- Joins the tops of two handle rods, guides the tube that slides between them, and stops that slide.
- Datum: the handle's pivot axis; heights run along the handle.
- Rods: 12 mm steel tube, 24 mm either side of the middle, tops at 280.5. Each has a 4.2 mm hole, fore and aft, at 269.5.
- Sliding tube: 30 mm across the handle and 15 mm deep, painted.
- A block on the sliding tube must stop with its top face at 236. That face reaches 31 mm sideways and 8.7 mm fore and aft, but has 13 mm bores round the rods.
- The stop takes a 150 N pull.
- Rain, sand; 100,000 a year.

The rods and the stop lie at different heights, so the piece has two parts: a body 27 mm high on the rods, and an apron that reaches 20 mm further down to height 236.

It is moulded in PA6-GF30, which is stiff enough to tie the rods and slides on painted steel. The rod bores are blind, with a 2.5 mm cap that seats on the rods and keeps rain out. One 4 mm rivet through each rod holds the block.

The tube's opening has 0.7 mm of play per side at the apron's foot, 0.5 at the body's underside and about 0.2 at the top, because all bores are cored from below with 0.6° of draft.

The apron wraps the back of the tube, and its two cheeks land on the solid part of the lower block. They share about 20 mm² there: 150/20 = 7.5 MPa. A plain flat stop at the body's underside would let the slide run 20 mm too far.

The model, in CadQuery:

```python
"""Upper block. z = 0 is the body's underside, 256 mm up the handle from its pivot axis; +x points to the back."""

import math

import cadquery as cq

DRAFT = 0.6
SMALL_HOLE = 4.2
ROD_D = 12
ROD_Y = 24
OUTER = (30, 15, 0.8, 3)
BLOCK = (20, 65, 6)
BLOCK_H = 27
BLOCK_CAP = 2.5
APRON = 20  # the upper block's stop apron


def rounded(width, height, radius):
    """A rectangle with rounded corners."""
    return cq.Sketch().rect(width, height).vertices().fillet(radius)


def way(size, play):
    """The opening that a handle tube passes through."""
    return rounded(size[1] + 2 * play, size[0] + 2 * play, size[3] + play)


def make_block(rod_depth, pins):
    """Drawn from its underside, where the bores are widest."""
    block = (
        cq.Workplane("XY")
        .placeSketch(rounded(*BLOCK))
        .extrude(BLOCK_H, taper=DRAFT)
        .faces(">Z")
        .edges()
        .fillet(1)
    )
    bores = (
        cq.Workplane("XY")
        .pushPoints([(0, -ROD_Y), (0, ROD_Y)])
        .circle(ROD_D / 2 + 0.6)
        .extrude(rod_depth, taper=DRAFT)
    )
    pin_holes = (
        cq.Workplane("YZ")
        .pushPoints([(y, BLOCK_H / 2) for y in pins])
        .circle(SMALL_HOLE / 2)
        .extrude(BLOCK[0], both=True)
    )
    return block.cut(bores).cut(pin_holes)


# the apron's cheeks land on the lower block's solid corners
cheeks = (
    cq.Sketch()
    .polygon([(5, -19), (BLOCK[0] / 2 + 1, -19), (BLOCK[0] / 2 + 1, 19), (5, 19), (5, -19)])
    .vertices(">X")
    .fillet(4)
)
apron = cq.Workplane("XY").placeSketch(cheeks).extrude(-APRON, taper=DRAFT)

# one drafted opening, widest at the foot of the apron, with 0.5 play at the block's underside
opening = (
    cq.Workplane("XY", origin=(0, 0, -APRON))
    .placeSketch(way(OUTER, 0.5 + APRON * math.tan(math.radians(DRAFT))))
    .extrude(APRON + BLOCK_H, taper=DRAFT)
)

result = make_block(BLOCK_H - BLOCK_CAP, [-ROD_Y, ROD_Y]).union(apron).cut(opening)
```
